- Closes the end of a dry electronics housing that works at 3,000 m, under 30.2 MPa of sea water.
- Housing end: 260 mm outside; a seal bore of 202 mm, 33 mm deep, with a lead-in; six M8 threads, 18 mm deep, on a 234 mm circle.
- On the axis it must take one M10x1 fitting with a bonded face seal, either a plug or a pressure sensor that reports inward.
- It must come off on deck without prying, though seals and salt hold it.
- Four needed a year.

Treated as a disc resting on the housing's edge at 102 mm radius, a 60 mm thickness sees 1.24 × 30.2 × 102² / 60² = 108 MPa. The 7 mm passage in the middle about doubles that at its inner edge, to 216 MPa, still under the 240 MPa yield of 6061-T6. Half the thickness is a 30 mm flange on the housing's face, half a 30 mm spigot in its bore.

The spigot is 0.1 mm under the bore and has two grooves for 4 mm O-rings, which leave them 3.2 mm to the bore and so squeeze them by a fifth. The second backs up the first.

Six 9 mm holes take the screws. Between them, three threaded holes let screws push against the housing and jack the cap off. It is turned from billet, with spigot and grooves true to each other, then drilled, tapped and anodised.

CAD program (build123d, mm):

```python
"""Blank cap."""

from collections import namedtuple
from math import cos, radians, sin
from build123d import *

UP = (0, 0, 1)
DOWN = (0, 0, -1)
PITCH = {3: 0.5, 4: 0.7, 5: 0.8, 6: 1, 8: 1.25, 10: 1.5, 12: 1.75, 16: 2, 20: 2.5}
CLEAR = {3: 3.4, 4: 4.5, 5: 5.5, 6: 6.6, 8: 9, 10: 11, 16: 17.5}
Bore = namedtuple("Bore", "at along d depth tap tap_depth pitch sink", defaults=(0, 0, 0, 0))


def polar(r, angle, centre=(0, 0)):
    return centre[0] + r * cos(radians(angle)), centre[1] + r * sin(radians(angle))


def ring(pcd, count, start=0):
    return [polar(pcd / 2, start + k * 360 / count) for k in range(count)]


def tapped(at, along, size, depth, pitch=None):
    """A tapped hole, drilled three pitches past its thread."""
    pitch = pitch or PITCH[size]
    return Bore(at, along, round(size - pitch + 0.01, 1), depth + 3 * pitch, size, depth, pitch)


PORT_THREAD = 10
PORT_PITCH = 1
HOUSING_D = 260
HOUSING_SEAT = 202
LID_FLANGE = 30
LID_SPIGOT = 30
LID_GROOVES = (7, 18)
LID_GROOVE_W = 5.4
LID_GROOVE_DEPTH = 3.2
LID_SCREWS = ring(234, 6)
JACKING_HOLES = ring(234, 3, 30)


def section(points):
    """The half section (radius, z) of a round piece."""
    with BuildSketch(Plane.XZ) as half:
        Polygon(*points, align=None)
    return half.sketch


def turn(outside, inside=None):
    """Revolves the outside and the inside profile, both given with z rising."""
    inside = inside or [(0, outside[0][1]), (0, outside[-1][1])]
    revolve(section([*outside, *inside[::-1]]), Axis.Z)


def groove(root_d, z, width):
    revolve(section([(root_d / 2, z), (root_d, z), (root_d, z + width), (root_d / 2, z + width)]), Axis.Z, mode=Mode.SUBTRACT)


def drill(holes):
    for h in holes:
        r = h.d / 2
        mouth = [(h.sink / 2, 0), (r, h.sink / 2 - r)] if h.sink else [(h.tap / 2, 0), (h.tap / 2, h.tap_depth), (r, h.tap_depth)] if h.tap else [(r, 0)]
        half = section([(0, 0), *mouth, (r, h.depth), (0, h.depth + 0.3 * h.d)])
        revolve(Plane(h.at, z_dir=h.along).location * half, Axis(h.at, h.along), mode=Mode.SUBTRACT)


END_CAP_R = HOUSING_SEAT / 2 - 0.05  # H8/f7
END_CAP = [(HOUSING_D / 2 - 3, -LID_FLANGE), (HOUSING_D / 2, 3 - LID_FLANGE), (HOUSING_D / 2, 0), (END_CAP_R, 0), (END_CAP_R, LID_SPIGOT - 1), (END_CAP_R - 1, LID_SPIGOT)]
END_CAP_GROOVES = [(HOUSING_SEAT - 2 * LID_GROOVE_DEPTH, z, LID_GROOVE_W) for z in LID_GROOVES]
END_CAP_HOLES = ([Bore((*p, -LID_FLANGE), UP, CLEAR[8], LID_FLANGE + 1) for p in LID_SCREWS]
                 + [h for p in JACKING_HOLES for h in (Bore((*p, -LID_FLANGE), UP, CLEAR[8], 12), tapped((*p, 0), DOWN, 8, 20))])  # three of its screws push the cap off


def sealed_port(at, way, size, pitch, bore, wall):
    return [tapped(at, way, size, 16, pitch), Bore(at, way, bore, wall + 1)]


BLANK_CAP_HOLES = END_CAP_HOLES + sealed_port((0, 0, -LID_FLANGE), UP, PORT_THREAD, PORT_PITCH, 7, LID_FLANGE + LID_SPIGOT)
holes = BLANK_CAP_HOLES

with BuildPart() as cap:
    turn(END_CAP)
    for seat in END_CAP_GROOVES:
        groove(*seat)
    drill(holes)

result = cap.part
```
